At the foot of a vertical ball-screw axis, this piece steadies the screw's lower end, supports a balance spring and stops the slide. Take the screw's axis as origin, y toward the back plate and z = 0 where the 8 mm journal begins, 10 mm long and turning in a 608 bearing (22 × 7 mm) that must let the screw grow lengthwise. The back plate's face is at y 31 and ends at z −10, with two M4 screws coming through at x ±20, z −5; the moving slide passes at y −15 and the covers stand at x ±38.8. The spring, 17 mm outside and 14.2 inside, presses down with up to 56 N at x −29.5, y 6, round a moving 12.7 mm rod, and a rubber buffer with an M4 stud at x 14, y −8 takes up to 300 N; 600 a year.

The bearing seat's axis must be parallel to the face against the back plate, so this is a milled block of 6061-T6, 76 × 45 × 10 mm.

The seat is 22 mm wide and 7.5 mm deep for a 7 mm bearing. The spare 0.5 mm lets it float as the screw warms. An 18 mm hole below clears the journal and leaves a 2 mm ledge.

The rod passes through a 13.5 mm hole with 0.4 mm all round, and the spring still rests on solid metal. The plate's width of 76 mm just carries the spring's outer edge. Its front stands 1 mm behind the slide.

The buffer is the worst load: 300 N × 39 mm = 11.7 N m at the back face. Over 76 × 10 mm that is about 9 MPa. The two M4 screws, at mid-height with 5 mm of lever, share 2.3 kN, less than their preload.

The part in CadQuery (millimetres):

```python
"""Bottom plate. The screw's axis stands at x 0, y 79 here, and its 8 mm journal begins at z -33; x, y and z point as in the brief."""

import math
import cadquery as cq

PITCH = {3: 0.5, 4: 0.7, 5: 0.8, 6: 1, 8: 1.25}
HEAD_HALF = 40
SPINE_Y, SPINE_Z = (110, 120), (-43, 268)  # the back plate
SCREW_Y = 79
SCREW_Z = (-33, 234)
SLIDE_Y = (56, 64)
SPRING_ROD_AT = (-29.5, 85)
SPRING_GUIDE_D = 12.7
Z_BUFFERS = (14, 71), (-22, 60)

# the screws from the back plate
fix_d, fix_length, fix_grip = 4, 16, 5.5
fix_points = [(-20, 0), (20, 0)]
fix_depth = math.ceil(fix_length - fix_grip + 1.5 * PITCH[fix_d])

top, thick = SCREW_Z[0], SCREW_Z[0] - SPINE_Z[0]
front, back = SLIDE_Y[1] + 1, SPINE_Y[0]

plate = (
    cq.Workplane("XY", origin=(0, (front + back) / 2, SPINE_Z[0]))
    .box(2 * (HEAD_HALF - 2), back - front, thick, centered=(True, True, False))
    .copyWorkplane(cq.Workplane("XY", origin=(0, 0, top)))
    .pushPoints([(0, SCREW_Y)])
    .cboreHole(18, 22, 7.5)  # housing seat 608, free to float
    .pushPoints([SPRING_ROD_AT])
    .hole(SPRING_GUIDE_D + 0.8)
    .pushPoints([Z_BUFFERS[0]])
    .hole(4)
)

# blind threads with room under the tip
plate = (
    plate.copyWorkplane(cq.Workplane("XZ", origin=(0, back, (SPINE_Z[0] + top) / 2)))
    .pushPoints(fix_points)
    .circle(fix_d / 2)
    .cutBlind(fix_depth)
    .pushPoints(fix_points)
    .circle(round(fix_d - PITCH[fix_d], 1) / 2)
    .cutBlind(fix_depth + 2 * PITCH[fix_d])
)

result = plate
```
